Two push rods run side by side up the palm side of each knuckle of a robot hand, and the gap round them could catch fingertips or cables. A cover on each rod should close it. This is the cover for the right rod. Datum: the cross pin at the rod's top; x outward, y to the back, z up; mm.

- Rod: 3.8 wide in x, 4 deep in y, corners of 1.2, down to z −17.5. A ball joint follows below.
- The twin rod lies at x −14.2; the next finger's nearest rod at x 8.4. Each has its own cover, and the rods move and tilt separately. With the finger spread 20° and its knuckle bent 80°, this rod leans 16.6° and its twin 14.2°, both toward −x, and the twin's cross pin lies 13.3 to the side and 4.9 higher.
- Above, an eye's tail, 3 wide and 1.4 thick, swings up to 37° sideways about the cross pin.
- No load but a touch. 800 a year.

The cover moves with its rod, so it must be light and stay clear of its neighbours. It is a thin curved blade that no flat sheet gives, and sintering makes it in PA12 without a mould.

It wraps the rod's front and outer side, and part of the inner side, with 0.05 mm for adhesive. The front is 1.35 mm thick and the outer side 0.95 mm.

A wing reaches inward to x −5.8, and the twin's cover mirrors it, which leaves 2.6 mm between the twins at the top. It narrows to x −5.1 at the foot, so there they stand 4 mm apart and can tilt. With the finger spread 20° and its knuckle bent 80°, the top of one wing clears the edge of the other by 0.4 mm. Wings to x −6.2 would leave only 1.8 mm open at rest, but in that pose one would run 0.2 mm into the other. Outward it ends at x 2.9, 2.6 mm from the next finger's cover.

The blade runs down to z −20, over the start of the ball joint, and rises to a rounded peak in front of the cross pin. Behind that peak the top is cut away on a slope, so the eye's tail swings freely.

The model, in CadQuery:

```python
"""Finger shroud right."""

import math
import cadquery as cq

INNER, FOOT, OUTER, AHEAD, BACK, LENGTH, PEAK = 5.8, 5.1, 2.9, 3.4, 1.4, 20, 2.8

ROD_HALF = (1.9, 2)
ROD_EDGE_R = 1.2


def outline(workplane, points):
    """A polygon through (u, v); a third number rounds that corner."""
    corners, at = [], [cq.Vector(p[0], p[1]) for p in points]
    for k, p in enumerate(points):
        a = (at[k - 1] - at[k]).normalized()
        b = (at[(k + 1) % len(at)] - at[k]).normalized()
        r, half = p[2] if len(p) > 2 else 0, math.acos(max(-1, min(1, a.dot(b)))) / 2
        back = r / math.tan(half)
        middle = at[k] + (a + b).normalized() * (r / math.sin(half) - r)
        corners.append((at[k] + a * back, middle, at[k] + b * back, r))

    start = corners[0][2]
    wire = workplane.moveTo(start.x, start.y)
    for first, middle, last, r in corners[1:] + corners[:1]:
        wire = wire.lineTo(first.x, first.y)
        if r:
            wire = wire.threePointArc((middle.x, middle.y), (last.x, last.y))
    return wire.close()


def make_shroud():
    """A curved blade bonded over the front and the outer side of a push rod. With its twin it closes the knuckle."""
    x, y = (v + 0.05 for v in ROD_HALF)
    blade = outline(cq.Workplane("XY", origin=(0, 0, -LENGTH)), [
        (-INNER, 0.4 - AHEAD, 0.4), (-2.2, -AHEAD, 12), (1, -AHEAD, 3), (OUTER, OUTER - 1 - AHEAD, 3),
        (OUTER, BACK, 0.4), (x, BACK), (x, -y, ROD_EDGE_R), (-x, -y, ROD_EDGE_R), (-x, -0.4),
        (-x - 1, -0.4), (-x - 1, 1.2 - AHEAD, 0.8), (-INNER, 1.4 - AHEAD, 0.4),
    ]).extrude(LENGTH + 3)
    front = outline(cq.Workplane("XZ"), [
        (-INNER - 0.1, PEAK - 3, 1), (-FOOT, -LENGTH, 1), (OUTER + 0.1, -LENGTH, 1),
        (OUTER + 0.1, 0.2, 1.5), (-1.2, PEAK, 2.5),
    ]).extrude(5, both=True)
    # the eye's tail swings here
    tail = outline(cq.Workplane("YZ"), [(-2.2, 4), (-0.9, -1.5, 1), (5, -5.5), (5, 4)]).extrude(8, both=True)
    return blade.intersect(front).cut(tail)


result = make_shroud()
```
